The thin front panel of a small field robot needs to be clamped and stiffened along its upper right edge, where people grab it and crates knock it.

Datum: the robot's centre line, and the centre line of the upper cross bar behind the panel.
- The panel is 2 mm sheet. Its upper edge steps up at x 60 and runs from there to the frame's side at x 140.
- M4 slot nuts sit in the cross bar at x 65 and x 97, height 0.
- An M5 screw enters the frame's side rail at x 130, height 13.
- The deck's underside is at height 23 and overhangs the panel's face by 3 mm.
- The space in front of the panel is free.
- The screws are driven from the front.
- Damp greenhouse. Two a year.

A flat strip would clamp the panel but bend with it. A lip along the strip's upper edge gives it depth, and one bend in 2 mm 5052 aluminium makes that without any tooling of its own. It is laser cut, bent and powder coated.

The flat part runs from x 48 to x 140, so it spans the panel's step at x 60 and reaches the frame's side. It is 38 mm high. The lip stands out 18 mm to the front and ends 1 mm below the deck, so the deck never rests on it.

The lip's two front corners stand 15 mm out past the deck's edge, where square ones could cut a hand that grabs the panel. So both have a radius of 5 mm, which the laser cuts with the outline, and all edges are deburred before coating.

Two 4.5 mm holes take the cross bar's screws and one of 5.5 mm the side rail's. That last hole's edge is only about 2 mm from the bend and may pull slightly out of round. It is a clearance hole, so that does no harm, but it should be checked after bending.

CAD program (build123d, mm):

```python
"""Right fitting. Clamps the front panel; the lip stiffens it.

x runs from the robot's centre line, y up from the floor, with the upper cross bar's centre line at y = 412, and z to the front from the panel's face."""

from collections import namedtuple
from build123d import *

UP = (0, 0, 1)
DOWN = (0, 0, -1)
SIDES = (-1, 1)
SHEET = 2  # panels, trays and brackets
HALF_WIDTH = 140
PROFILE = 20
RAIL_X = HALF_WIDTH - PROFILE / 2
FRAME_TOP = 435
TOP_RAIL_Z = FRAME_TOP - PROFILE / 2
NOSE_BARS_Z = (333, 412)
FITTING_X, FITTING_SCREWS_X, FITTING_Z, FITTING_LIP = 48, (65, 97), (396, 434), 18
GLAND_THREAD = 16
FINE_PITCH = {GLAND_THREAD: 1.5}
PITCH = {2: 0.4, 3: 0.5, 4: 0.7, 5: 0.8, 6: 1, 8: 1.25, 12: 1.75, **FINE_PITCH}
CLEARANCE = {2: 2.4, 3: 3.4, 4: 4.5, 5: 5.5, 6: 6.6, 8: 9}
COUNTERBORE = {3: 6, 4: 8, 5: 10}
FLAT_HEAD = {3: (6.72, 2), 5: (11.2, 3)}  # across, key
Holes = namedtuple("Holes", "kind d depth along points screw blind sink", defaults=(None, False, 0))
FROM_TOP = (Align.CENTER, Align.CENTER, Align.MAX)
CUT = Mode.SUBTRACT


def clear(screw, depth, along, points):
    return Holes("plain", CLEARANCE[screw], depth, along, points, screw)


def pilot_of(holes):
    """Size and full-diameter depth of the drill that goes ahead of a tap or reamer."""
    if holes.kind == "tapped":
        return round(holes.d - PITCH[holes.d], 2), holes.depth + 3 * PITCH[holes.d] * holes.blind
    if holes.kind == "reamed":
        return round(holes.d - 0.2, 1), holes.depth + 0.6 * holes.blind
    return holes.d, holes.depth


def at(origin=(0, 0, 0), z=UP, x=None):
    return Plane(origin, x_dir=x, z_dir=z).location


def drill(table):
    """Cuts a table of holes into the part that is being built."""
    for holes in table.values():
        with Locations(*[at(point, -Vector(holes.along)) for point in holes.points]):
            Cylinder(holes.d / 2, holes.depth, align=FROM_TOP, mode=CUT)
            if holes.kind == "counterbored":
                Cylinder(COUNTERBORE[holes.screw] / 2, holes.sink, align=FROM_TOP, mode=CUT)
            elif holes.kind == "countersunk":
                head = FLAT_HEAD[holes.screw][0] / 2
                Cone(0, head, head, align=FROM_TOP, mode=CUT)
            elif holes.kind == "bored":
                Cone(holes.d / 2, holes.d / 2 + 0.3, 0.3, align=FROM_TOP, mode=CUT)
            elif holes.blind:
                d, depth = pilot_of(holes)
                Cylinder(d / 2, depth, align=FROM_TOP, mode=CUT)
                with Locations((0, 0, -depth)):
                    Cone(0, d / 2, 0.3 * d, align=FROM_TOP, mode=CUT)


def folded(path, t, plane, radius=None):
    """The section of a bent sheet: path is one face, and the metal lies to its left. The inside radius is one thickness, if not given."""
    near, radius = [Vector(point) for point in path], radius or t
    ways = [(b - a).normalized() for a, b in zip(near, near[1:])]
    lefts = [Vector(-way.Y, way.X) for way in ways]
    far = [p + (a + b) * t / (1 + a.dot(b)) for p, a, b in zip(near, lefts[:1] + lefts, lefts + lefts[-1:])]
    with BuildSketch(plane) as section:
        Polygon(*near, *far[::-1], align=None)
        for k in range(1, len(near) - 1):
            inner, outer = (far[k], near[k]) if ways[k - 1].cross(ways[k]).Z > 0 else (near[k], far[k])
            fillet(section.vertices().sort_by_distance(inner)[0], radius)
            fillet(section.vertices().sort_by_distance(outer)[0], radius + t)
    return section.sketch


def fitting_holes(side):
    return dict(panel=clear(4, SHEET, DOWN, [(side * x, NOSE_BARS_Z[1], SHEET) for x in FITTING_SCREWS_X]), frame=clear(5, SHEET, DOWN, [(side * RAIL_X, TOP_RAIL_Z, SHEET)]))


LEFT_FITTING_HOLES, RIGHT_FITTING_HOLES = map(fitting_holes, SIDES)

with BuildPart() as fitting:
    path = [(FITTING_Z[0], 0), (FITTING_Z[1], 0), (FITTING_Z[1], FITTING_LIP)]
    extrude(folded(path, SHEET, Plane.YZ.offset(FITTING_X)), HALF_WIDTH - FITTING_X)
    fillet(fitting.edges().filter_by(Axis.Y).group_by(Axis.Z)[-1], 5)  # the lip's front corners, where hands grab; deburr all edges before coating
    drill(RIGHT_FITTING_HOLES)

result = fitting.part
```
